The pulley winds the wire that loads a jumping robot's springs, then spins free when they fire.

Datum: the left inner wall of its housing, along the axle.

- It turns on a fixed 2 mm carbon axle between walls 12 mm apart. The roof is 5.3 mm above the axle.
- From 4.1 to 5.5 mm, a plate limits the radius to 3.1 mm.
- Drive: a planet gear of 18 teeth, module 0.4, 25° pressure angle, from 0.2 to 2.6 mm. Its centre is 7.65 mm away, with 0.05 mm of play.
- Wire: 0.7 mm nylon braid. 30 mm is wound in at up to 6.8 N, with at most 15 N mm on the pulley. Winding ends against a stop, where the stalled motor pulls the wire with about 26 N.
- When the wire has run out it jerks with up to 56 N. No knot may carry this, and no edge may cut the wire.
- Light weight helps it spin up.
- Five a year, running dry.

Gear, drum and flanges are one piece of 7075 aluminium, turned in one holding so that they run true, then hobbed and anodised. It is light and strong enough for small teeth. The centre distance gives 2 × 7.6 / 0.4 − 18 = 20 teeth.

The drum is 3.2 mm, so the wire pulls at 1.95 mm and asks 6.8 × 1.95 = 13 N mm. At the stall it is 26 × 1.95 = 51 N mm, or 13 N on the teeth at 4 mm: about 40 MPa at the root over the 2.4 mm in mesh, which 7075 bears easily. With wire on it, its radius is 2.3 mm, which clears the plate. The 4.4 mm length takes the whole stroke in one layer.

Behind the drum stands a 7.2 mm flange with a 1 mm hole. The wire passes through it and takes two turns in a groove beyond, where no jump unwinds them. At a friction of 0.18 they cut the pull tenfold, so about 6 of the 56 N reach the tail. The hole is belled at 0.7 mm radius toward the drum, since the wire bends there when it jerks. It bends again behind the flange, still under about 42 N, where the corners of a chamfer could cut it. So the hole is rounded there to 0.29 mm, all that the 0.3 mm between hole and drum allows, and polished before anodising. A 1.6 mm hole in the 9 mm end flange lets in the form cutter for this, and takes the wire's melted end. That end is only about 1.4 mm across and can slip out again, so the hole does not hold the 6 N. The last of the two turns is therefore glued to the drum with epoxy resin. The one turn left free cuts the pull only 3.1 times, to 18 N: over 12 mm of wire, on a strip 0.5 mm wide, that asks 3 MPa of the glue, which soaks into the braid and bears over 10 MPa on clean anodised aluminium.

The length is 11.6 mm, for 0.2 mm of play at each wall.

The model, in CadQuery:

```python
"""Pulley. z runs along the axle from the gear's end face, which lies 0.2 mm from the left inner wall."""

from math import acos, cos, degrees, pi, radians, sin, tan
import cadquery as cq

MODULE = 0.4
PRESSURE_ANGLE = 25
BACKLASH = 0.04
PULLEY_TEETH = 20
GEAR_W = 3.2
DRUM_D, DRUM_L, FLANGE_D, FLANGE_T = 3.2, 4.4, 9, 0.6
TIE_FLANGE_D, TIE_FLANGE_T, DEAD_GROOVE = 7.2, 1.2, 2.2  # the dead turns lie behind this flange, where no jump unwinds them; the last is glued to the drum
WIRE_HOLE, WIRE_HOLE_R, WIRE_MOUTH, BELL_R, BACK_R = 1, 2.4, 1.6, 0.7, 0.29  # the hole through it is belled toward the drum and rounded behind, just clear of the drum
GEAR_BORE = 2.1


def polar(r, angle):
    return r * cos(radians(angle)), r * sin(radians(angle))


TIE_AT = GEAR_W + DRUM_L
PULLEY_L = TIE_AT + TIE_FLANGE_T + DEAD_GROOVE + FLANGE_T
BELL_CENTRE = (WIRE_HOLE_R + WIRE_HOLE / 2 + BELL_R, TIE_AT + BELL_R)  # as (radius, length) on the pulley


def gear_outline(teeth, module=MODULE, backlash=BACKLASH):
    """Involute teeth, the first on +x."""
    pitch_r = module * teeth / 2
    base_r, root_r, tip_r = pitch_r * cos(radians(PRESSURE_ANGLE)), pitch_r - 1.25 * module, pitch_r + module
    involute = lambda r: tan(acos(min(base_r / r, 1))) - acos(min(base_r / r, 1))
    half = lambda r: degrees((pi * module - 2 * backlash) / 4 / pitch_r + involute(pitch_r) - involute(r))
    radii = [root_r + (tip_r - root_r) * k / 5 for k in range(6)]
    step = 360 / teeth
    outline = cq.Workplane("XY").moveTo(*polar(root_r, -half(root_r)))
    for at in (k * step for k in range(teeth)):
        outline = (
            outline.spline([polar(r, at - half(r)) for r in radii[1:]], includeCurrent=True)
            .threePointArc(polar(tip_r, at), polar(tip_r, at + half(tip_r)))
            .spline([polar(r, at + half(r)) for r in reversed(radii[:-1])], includeCurrent=True)
            .threePointArc(polar(root_r, at + step / 2), polar(root_r, at + step - half(root_r)))
        )
    return outline.close()


pulley = gear_outline(PULLEY_TEETH).extrude(GEAR_W)
pulley = pulley.union(cq.Workplane("XY").circle(DRUM_D / 2).extrude(PULLEY_L))
for z, d, t in ((TIE_AT, TIE_FLANGE_D, TIE_FLANGE_T), (PULLEY_L - FLANGE_T, FLANGE_D, FLANGE_T)):
    pulley = pulley.union(cq.Workplane("XY", origin=(0, 0, z)).circle(d / 2).extrude(t))

pulley = pulley.cut(cq.Workplane("XY").circle(GEAR_BORE / 2).extrude(PULLEY_L))
pulley = pulley.edges(cq.selectors.RadiusNthSelector(0)).chamfer(0.2)

pulley = pulley.cut(cq.Workplane("XY", origin=(WIRE_HOLE_R, 0, TIE_AT)).circle(WIRE_HOLE / 2).extrude(TIE_FLANGE_T))
pulley = pulley.edges(
    cq.selectors.NearestToPointSelector((WIRE_HOLE_R, 0, TIE_AT + TIE_FLANGE_T))
).fillet(BACK_R)  # the wire bends over this mouth to the dead turns

mouth = cq.Plane(origin=(WIRE_HOLE_R, 0, PULLEY_L), xDir=(-1, 0, 0), normal=(0, 0, -1))
pulley = pulley.cut(cq.Workplane(mouth).circle(WIRE_MOUTH / 2).extrude(FLANGE_T))  # lets in the cutter that rounds that mouth, and takes the wire's melted end

bell = (  # the bell, over which the wire leaves when it has run out
    cq.Workplane("XY", origin=(0, 0, BELL_CENTRE[1]))
    .moveTo(WIRE_HOLE_R, 0)
    .circle(WIRE_HOLE / 2)
    .revolve(90, (BELL_CENTRE[0], 0, 0), (BELL_CENTRE[0], -1, 0))
)
result = pulley.cut(bell)
```
